- Needed: 80,000 a year, for the folding arms of a spraying drone. The pin joins the two halves of an arm and lets the outer one swing.
- Datum: the upper face of the fixed half; the pin is vertical and goes in from above.
- Fixed half: reamed 12 mm holes from 0 to 9 mm and from 81 to 90 mm down.
- Moving half: two PTFE-lined bushes, 12.02 mm bore, from 9.1 to 21.1 and from 68.9 to 80.9 mm down.
- A plastic cable drum with a 12.3 mm bore sits between the bushes.
- An M8 x 16 button screw holds the pin from below. Its head is 14 mm across, and its thread carries a dry locking patch.
- Motion: 138 degrees by hand, a few times a day.
- Load: up to 6.1 kN across the pin at each end, if the faces of the locked halves take no share.
- It must not work loose in flight, and must come out for repair.
- Rain, fertilizer and daily washing.

Fertilizer and washing call for stainless steel. The lined bushes don't need a hardened shaft, so 304 will do. It is cold-headed, which forms the head without turning a 19 mm bar down to 12.

- The shank is ground centreless to 11.96 mm. It slides into the reamed holes and runs smoothly in the bushes.
- The head, 19 mm across and 3.6 mm high, rests on the upper face. Two flats, 16 mm apart and trimmed after heading, take a spanner: with a plain round head, nothing would keep the pin from turning while the screw is tightened or undone against its locking patch.
- An M8 thread in the lower end takes the screw, whose patch keeps it from working loose. With a shank 0.2 mm short of the stack, the screw would bend the two sides of the fixed half inward, take up the 0.1 mm of play at each bush and could pinch the moving half. The shank is therefore 90.5 mm long, since the outer faces of the fixed half stay as cast and painted, and the stack can come out a few tenths over 90 mm. The screw tightens on the pin's own end, and its head holds the pin in with 0.5 mm of play on a 90 mm stack.
- The thread is 18 mm deep and so passes the lower shear plane. There 112 - 50 = 62 mm² remain: 6,100/62 = 98 MPa in shear.
- Bending is the harder case. With a lever of about 9 mm between hole and bush, 6,100 x 9 = 55 N m over 134 mm³ gives 410 MPa. Soft 304 would yield, so the pin relies on the drawn wire's strength and on the locked faces' share, and needs a test.
- Passivating follows grinding.

CAD program (build123d, mm):

```python
"""Hinge pin."""

from collections import namedtuple
from build123d import *

UP = (0, 0, 1)
PITCH = {3: 0.5, 4: 0.7, 5: 0.8, 6: 1, 8: 1.25, 10: 1.5}  # ISO 261 coarse
HINGE_PIN_D = 12
HEAD_FLATS = 16  # across, for a spanner
FORK_BOSS = 45
CUT = Mode.SUBTRACT
Drilled = namedtuple("Drilled", "at along d depth tap tap_depth ream", defaults=(0, 0, 0))


def facing(at, way):
    """A plane whose normal is way; its x axis lies level."""
    way = Vector(way).normalized()
    return Plane(at, x_dir=Vector(UP).cross(way) if abs(way.Z) < 0.9999 else (1, 0, 0), z_dir=way)


def spun(profile):
    """The solid of revolution of (radius, z) points."""
    return Solid.revolve(Face(Wire.make_polygon([(r, 0, z) for r, z in profile])), 360, Axis.Z)


def turned(profile, on=Plane.XY, at=((0, 0),), mode=Mode.ADD):
    add([on.location * Pos(*p) * spun(profile) for p in at], mode=mode)


def tapped(at, along, size, depth):
    return Drilled(at, along, round(size - PITCH[size] + 0.01, 1), depth + 3 * PITCH[size], size, depth)


def drill(holes):
    for h in holes:
        r, point = (h.ream or h.d) / 2, 0.3 * h.d
        thread = [(h.tap / 2, -0.5), (h.tap / 2, h.tap_depth), (r, h.tap_depth)] if h.tap else [(r, -0.5)]
        turned([(0, -0.5), *thread, (r, h.depth), (0, h.depth + point)], facing(h.at, h.along), mode=CUT)


HINGE_PIN_TAP = tapped((0, 0, -0.5 - 2 * FORK_BOSS), UP, 8, 18)  # the pin stands out below, so the screw tightens on its end


def hinge_pin_profile(stock=0):
    r, tip = HINGE_PIN_D / 2 - 0.02 + stock, HINGE_PIN_TAP.at[2]
    return [(0, tip), (r - 0.6, tip), (r, tip + 0.8), (r, 0), (9.5, 0), (9.5, 2.4), (8.5, 3.6), (0, 3.6)]


with BuildPart() as part:
    turned(hinge_pin_profile())
    Box(HEAD_FLATS, 20, 200, mode=Mode.INTERSECT)  # flats the head only; the shank is slimmer
    drill([HINGE_PIN_TAP])

result = part.part
```
